The middle wheels of our rover don't steer. Something has to fill the space between the suspension beam and the wheel bracket there and pass the wheel's load; four pieces a year.

The beam's level leg is 3 mm thick and 35 mm deep, and its underside is 8 mm above the bracket's top. The bracket is 50 mm wide. Four M4 screws come down through the beam into threads in the bracket, on a pattern 40 mm along the beam by 17 mm across. The rows are 11 and 28 mm from the beam's inner face.

The tyre can be pushed sideways with 40 N at the ground, 162 mm below the middle of this joint, while it carries 80 N. Sand and dust get everywhere.

The sideways push makes 40 N x 162 mm = 6.5 N m across the joint. Over screw rows 17 mm apart that is about 0.38 kN, shared by two M4 screws. The screws are well able to take it, provided the joint is clamped over a broad face.

One solid plate gives that face, where four loose tubes would bear on small rings and be awkward to hold during assembly. The gap is a stock thickness, so 8 mm 5052 sheet fills it without machining the faces.

The outline is 50 x 28 mm with 4 mm corners. It matches the bracket's width, stays inside the beam's 35 mm leg and leaves at least 5 mm from hole centre to edge. The laser cuts the outline, and the four 4.5 mm holes are drilled in a jig. Then it is tumbled and anodised black.

The model, in CadQuery:

```python
"""Middle block. The beam's inner face, its back toward the rover's middle, is at y = -21, and y points outward; z = 0 lies on the beam's underside, and z points down to the bracket."""

import cadquery as cq

AXLE_Z = 72
PIVOT_Z = 183
M4 = 4.5
BEAM_LOW = -17
SERVO_Z = 181
SERVO_H = 36
HORN_H = 3
YOKE_T = 2
YOKE_GAP = SERVO_H + 2 * HORN_H
BRACKET_W = 50
BRACKET_TOP = SERVO_Z - YOKE_GAP / 2 - YOKE_T - AXLE_Z
BLOCK_HOLES = [(x, z) for x in (-20, 20) for z in (-10, 7)]
BLOCK_W, BLOCK_T = 28, PIVOT_Z + BEAM_LOW - AXLE_Z - BRACKET_TOP

block = (
    cq.Workplane("XY")
    .moveTo(0, (BLOCK_HOLES[0][1] + BLOCK_HOLES[1][1]) / 2)
    .rect(BRACKET_W, BLOCK_W)
    .extrude(BLOCK_T)
    .edges("|Z")
    .fillet(4)
    .faces(">Z")
    .workplane(origin=(0, 0, 0))
    .pushPoints(BLOCK_HOLES)
    .hole(M4)
)

result = block
```
